- An ornamental gun barrel, one of a pair on a toy robot's arm. It fires nothing.
- It grips a 3.2 mm round rail and points square to it. Datum: the rail's axis, at the middle of the rail's length.
- Along the rail this gun has the space from 1.5 to 5.5 mm; a clip begins beyond, and reaches 3 mm from the rail's axis.
- The second gun is its mirror image across the datum.
- A flat cover lies under the barrel, 4.1 mm from the rail's axis.
- Pushed onto the rail with 90 N at most, then turned by finger. Allow a 3 N sideways push at the barrel's end.
- Must pass for polished metal.
- Annual need: 120,000.

The rail leaves 4 mm for the grip, so the ring is 3.8 mm long. Its bore is 3.16 mm at the middle and opens to 3.20 at both ends. Only the waist is tight, by 0.04 mm, which keeps the push low and gives the mould its draft. The ring is 5.8 mm across and clears the cover by 1.2 mm.

The barrel ends 25 mm from the rail and is stepped between 2.6 and 4.4 mm. At its thickest it clears the cover by 1.9 mm and its twin by 2.6 mm. The thick part begins 5 mm out, beyond the clip's jaws.

The weak section is the 3 mm neck. A 3 N push at 22 mm gives 66 N mm over 2.65 mm³, or 25 MPa. ABS bears that, but not much over 5 N.

It is moulded with the parting through the barrel, and metallised. The bore must be plugged meanwhile: 0.015 mm of lacquer on its wall would raise the grip at the waist from 0.04 to 0.07 mm, and make the ends tight too.

The part in CadQuery (millimetres):

```python
"""Gun silver. A ring that grips a bar along Z by the waist of its bore, and a stepped barrel along X.
The origin is the middle of the ring, 3.5 mm along the rail from the brief's datum."""

from math import radians, tan
import cadquery as cq

BAR_HOLE = 3.16
DRAFT = 0.6


def turned(profile, plane):
    """A body of revolution about the plane's local y axis, from (radius, height) corners."""
    return cq.Workplane(plane).polyline(profile).close().revolve(360, (0, 0), (0, 1))


ring = 3.8
mouth = BAR_HOLE / 2 + ring / 2 * tan(radians(DRAFT))

barrel = turned([(0, 2), (1.5, 2), (1.5, 5), (2.2, 6), (2.2, 14), (1.6, 15), (1.6, 17), (2, 17.5), (2, 20), (1.3, 21), (1.3, 25), (0, 25)], "ZX")
bore = turned([(0, -ring / 2), (mouth, -ring / 2), (BAR_HOLE / 2, 0), (mouth, ring / 2), (0, ring / 2)], "XZ")

result = (
    cq.Workplane("XY")
    .circle(2.9)
    .extrude(ring / 2, both=True)
    .union(barrel)
    .cut(bore)
)
```
